The bottom of a floor-standing control cabinet with two front doors. x runs from the cabinet's middle, y back from the doors' face, z up from this part's underside.

- The cabinet's wall, one steel sheet of 1.5 mm, is 750 mm wide outside and reaches from y 23 to 360. It stands on this part and is joined to it for good.
- At the front the wall turns inward 25 mm on each side, with its face at y 23. A foam door seal 10 mm wide runs round the front in that plane and needs a seat along the bottom too. It is 4.5 mm thick and lies at z 0 to 10 there. The doors' 1.5 mm edges stop at y 20 and press it at z 0 to 1.5.
- An upright bar between the doors, 30 × 5 mm, stands behind that seat, with M5 threads at x ±9, z 16.
- Steel feet sit under the four corners. The cabinet weighs about 100 kg.
- Dusty workshop; 30 a year.

The floor has to close the bottom, give the seal its fourth side and hold the foot of the middle bar. One sheet with one bend can do all three, with its two relief cuts welded shut and the doors ending 5 mm higher at the bottom. It is 2 mm DC01, laser cut, folded, welded to the wall and powder coated.

The flat part is 750 × 337 mm, the full outside of the cabinet. The wall therefore stands on it, and the 100 kg goes down near the corners, where the feet are.

The front edge turns up 25 mm, the same width as the wall's own returns, and its face lies at y 23 like theirs. But the bend has an outside radius of 4 mm, so the seat is flat only from z 4 up. The doors' edges press the seal below that, where the metal falls back 0.9 to 4 mm. The foam has 3.9 mm or more of room there instead of 3, and is hardly squeezed. The doors' designer is therefore asked to end both doors 5 mm higher at the bottom, so that their edges press on the flat at z 5 to 6.5 and squeeze the foam to 3 mm. The lip needs no change for that. The lip is 699 mm long and ends 0.5 mm short of each return. Small relief cuts at its ends keep the bend from tearing the corners. Each leaves a slot of 2 × 6 mm through the floor, which would let dust in behind the seal. So once the floor is on the wall, and before the feet cover the slots, both slots and the 0.5 mm joints above them are filled with weld and ground flush. Coating comes after that.

Two 5.5 mm holes in the lip, 18 mm apart and 16 mm up, take the middle bar's screws from the front.

CAD program (build123d, mm):

```python
"""Cabinet floor."""

import math
from build123d import *

STOUT = 2
CLEAR = {3: 3.4, 4: 4.5, 5: 5.5, 6: 6.6, 8: 9, 10: 11, 12: 13.5}
CABINET_W, CABINET_D, CABINET_BOTTOM, CABINET_TOP = 750, 360, 95, 1520
CABINET_H = CABINET_TOP - CABINET_BOTTOM
LID_T = 20
SHELL_LIP = 25
SHELL_FRONT = LID_T + 3
MULLION_SCREW_X = 9
MULLION_SCREWS = (2 * MULLION_SCREW_X, CABINET_H - 32)
Y = Vector(0, 1, 0)
Z = Vector(0, 0, 1)
BOTH = (-1, 1)
CUT = Mode.SUBTRACT


def aim(point, way, across=None):
    """A place whose z axis points along way."""
    return Plane(point, x_dir=across, z_dir=way).location


def block(x0, x1, y0, y1, z0, z1, mode=Mode.ADD):
    with Locations(((x0 + x1) / 2, (y0 + y1) / 2, (z0 + z1) / 2)):
        Box(abs(x1 - x0), abs(y1 - y0), abs(z1 - z0), mode=mode)


def bosses(d, length, points, way=Z, mode=Mode.ADD):
    with Locations(*(aim(p, way) for p in points)):
        Cylinder(d / 2, length, align=(Align.CENTER, Align.CENTER, Align.MIN), mode=mode)


def holes(d, depth, points, way=Z):
    bosses(d, depth, points, way, CUT)


def outline(points, plane=Plane.XY):
    """A sketch through corners (u, v) or (u, v, radius)."""
    with BuildSketch(plane) as sketch:
        Polygon(*(p[:2] for p in points), align=None)
        for u, v, radius in (p for p in points if len(p) == 3):
            fillet(sketch.vertices().sort_by_distance((u, v, 0))[0], radius)
    return sketch.sketch


def other_face(line, t):
    """The second face of a sheet whose first face runs along line; the metal lies to the left."""
    ways = [(Vector(b[:2]) - Vector(a[:2])).normalized() for a, b in zip(line, line[1:])]
    out = []
    for p, a, b in zip(line, ways[:1] + ways, ways + ways[-1:]):
        q = Vector(p[:2]) + Z.cross(a + b) * (t / (1 + a.dot(b)))
        out.append((q.X, q.Y, *(r - math.copysign(t, a.cross(b).Z) for r in p[2:])))
    return out


def folded(line, t, plane):
    """The section of a bent sheet."""
    return outline(line + other_face(line, t)[::-1], plane)


def cabinet_end():
    """The floor of the cabinet, with a lip that stands up behind the doors."""
    block(-CABINET_W / 2, CABINET_W / 2, SHELL_FRONT, CABINET_D, 0, STOUT)
    lip = CABINET_W / 2 - SHELL_LIP - 0.5
    # The relief cuts at the lip's ends are welded shut, but drawn as they leave the brake
    block(-lip - STOUT, lip + STOUT, SHELL_FRONT, SHELL_FRONT + 3 * STOUT, 0, STOUT, CUT)
    line = [(SHELL_FRONT, SHELL_LIP), (SHELL_FRONT, 0, 2 * STOUT), (SHELL_FRONT + 10, 0)]
    extrude(folded(line, STOUT, Plane.YZ), lip, both=True)
    holes(CLEAR[5], STOUT, [(s * MULLION_SCREW_X, SHELL_FRONT, (CABINET_H - MULLION_SCREWS[1]) / 2) for s in BOTH], Y)


with BuildPart() as piece:
    cabinet_end()

result = piece.part
```
